The cart's battery tray slides in sideways on two rails, like a drawer. Once home it must be stopped and held, one fixing per rail, within reach of a spanner from the side.

Take the axis of the M10 thread in the rail's end as datum. The rail end is flat, 40 mm wide and 30 mm high, centred on it. The tray's side wall, 3 mm steel, is 60.5 mm away towards the tray. Its brim, which slides on the rail, passes 15 mm above the axis. Below there's free space.

The full tray weighs about 100 kg. Allow 1 g along the rails, so 0.5 kN at each fixing. The tray is a welded, painted assembly. We need 120 pieces a year.

A small plate on the tray that meets the rail's end is stop and fixing in one: the tray slides until the plate touches, and an M10 screw through it holds it there.

The plate is 80.5 x 40 mm. It runs from the tray's wall across the whole rail end, and its top edge lies under the brim, so it can be welded along two edges. The hole is 11 mm, which leaves the screw some play to find its thread.

At 6 mm thick it has a modulus of 40 x 6² / 6 = 240 mm³. With 0.5 kN at 60.5 mm from the wall that gives 126 MPa, even without the weld to the brim.

S235, laser-cut with 4 mm corner radii and painted with the tray.

The model, in CadQuery:

```python
"""Tray lug. Under the brim, against the rail's end; its origin is the bolt."""

import cadquery as cq

SHEET_T = 3
CELL = (54, 174, 200)
ROW_GAP = 5
TRAY_W = 2 * CELL[1] + 3 * ROW_GAP
TRAY_RAIL = (40, 30)
TRAY_RAIL_Y = 245
TRAY_LUG_H = 40
TRAY_LUG_T = 6
CLEARANCE = {3: 3.2, 4: 4.5, 5: 6, 6: 6.6, 8: 9, 10: 11, 12: 13.5, 16: 17.5}


wall, top = TRAY_W / 2 + SHEET_T - TRAY_RAIL_Y, TRAY_RAIL[1] / 2
lug = (
    cq.Workplane("XY")
    .center((wall + TRAY_RAIL[0] / 2) / 2, top - TRAY_LUG_H / 2)
    .box(TRAY_RAIL[0] / 2 - wall, TRAY_LUG_H, TRAY_LUG_T)
    .edges("|Z")
    .fillet(4)
    .faces(">Z")
    .workplane(origin=(0, 0, 0))
    .hole(CLEARANCE[10])
)

result = lug
```
